- Holds a cooling fan upright behind the air slots in the cover of an electrical housing.
- Fan: 80 × 80 × 25 mm, 80 g, 76 mm air passage, four 4.5 mm holes on a 71.5 mm square. It must be replaceable from the cover's side.
- Datum: the housing's floor and the inner face of the slotted cover. The slots are centred 47 mm above the floor, and the fan should be centred on them.
- The floor has two M4 threads, 22 mm either side of the fan's centre line and 47.5 mm behind the cover's face.
- The fan's screws have heads 4 mm high, which must stay clear of the cover.
- Clean, dry air. The only load is the fan's weight and its vibration.
- 20 are needed each year.

An 80 g fan weighs 0.8 N, so one L of 2 mm aluminium sheet is enough. It is laser-cut with all its holes and folded once.

The upright's front face stands 33.5 mm behind the cover. The 25 mm fan then leaves 8.5 mm, and the 4 mm screw heads keep 4.5 mm clear. The upright is 88 mm wide and 91 mm high, which gives the fan a 4 mm border at the sides and top. Its air hole is 74 mm, nearly the fan's own passage, and is centred 47 mm above the floor to face the slots.

The four fan holes are 5.4 mm and take press-in M4 nuts. The fan can then be unscrewed from the cover's side without anyone holding nuts behind it.

The foot runs 22 mm back, away from the fan. Its two 4.5 mm holes lie 14 mm behind the front face, clear of the bend, so a screwdriver reaches them from above.

The part in build123d (millimetres):

```python
"""Fan bracket.

The origin is on the housing's floor, in the middle of the upright's front face; y runs back, and the cover's inner face lies at y = -33.5.
HEAD_Z, HEAD_VENT and HEAD_FAN_Y are places in the whole machine; only their differences shape the part.
"""

from build123d import *

HEAD_Z = (1397, 1621)
HEAD_BASE_T = 8
HEAD_VENT = (-385, 1452)
RIGHT = Vector(1, 0, 0)
BACK = Vector(0, 1, 0)
UP = Vector(0, 0, 1)
STANDING = (Align.CENTER, Align.CENTER, Align.MIN)
CUT = Mode.SUBTRACT
CLEAR = {3: 3.4, 4: 4.5, 5: 5.5, 6: 6.6, 8: 9, 10: 11, 12: 13}


def at(point, z=UP, x=None):
    """A place with its origin at point, its z along z and its x along x."""
    z = Vector(z).normalized()
    x = Vector(x) if x is not None else RIGHT if abs(z.X) < 0.9 else BACK
    return Location(Plane(point, x_dir=x - z * x.dot(z), z_dir=z))


def corners(w, h, z=0):
    return [Vector(x * w / 2, y * h / 2, z) for x in (-1, 1) for y in (-1, 1)]


def bosses(d, length, points=((0, 0, 0),), along=UP, mode=Mode.ADD):
    with Locations(*[at(p, along) for p in points]):
        Cylinder(d / 2, length, align=STANDING, mode=mode)


def holes(d, depth, points=((0, 0, 0),), along=UP):
    bosses(d, depth, points, along, CUT)


def folded(middle, t, width, plane):
    """Sheet of thickness t along a middle line, bent with an inside radius of t; width is centred on the plane."""
    with BuildSketch(plane) as section:
        with BuildLine():
            FilletPolyline(*middle, radius=1.5 * t)
        trace(line_width=t)
    extrude(section.sketch, width / 2, dir=plane.z_dir, both=True)


CLINCH = {4: (7.9, 2, 5.4), 6: (11, 4, 8.7)}  # body, its height, shank
HEAD_FLOOR = HEAD_Z[0] + HEAD_BASE_T
HEAD_FAN_Y, HEAD_FAN_HOLES = -135, 71.5
FAN_BRACKET_SCREWS = [(HEAD_VENT[0] + x, HEAD_FAN_Y + 14) for x in (-22, 22)]

centre = HEAD_VENT[1] - HEAD_FLOOR
with BuildPart() as bracket:
    folded([(22, 1), (1, 1), (1, centre + 44)], 2, 88, Plane.YZ)
    holes(74, 2, [(0, 0, centre)], BACK)
    holes(CLINCH[4][2], 2, [(p.X, 0, centre + p.Y) for p in corners(HEAD_FAN_HOLES, HEAD_FAN_HOLES)], BACK)
    holes(CLEAR[4], 2, [(x - HEAD_VENT[0], y - HEAD_FAN_Y) for x, y in FAN_BRACKET_SCREWS])

result = bracket.part
```
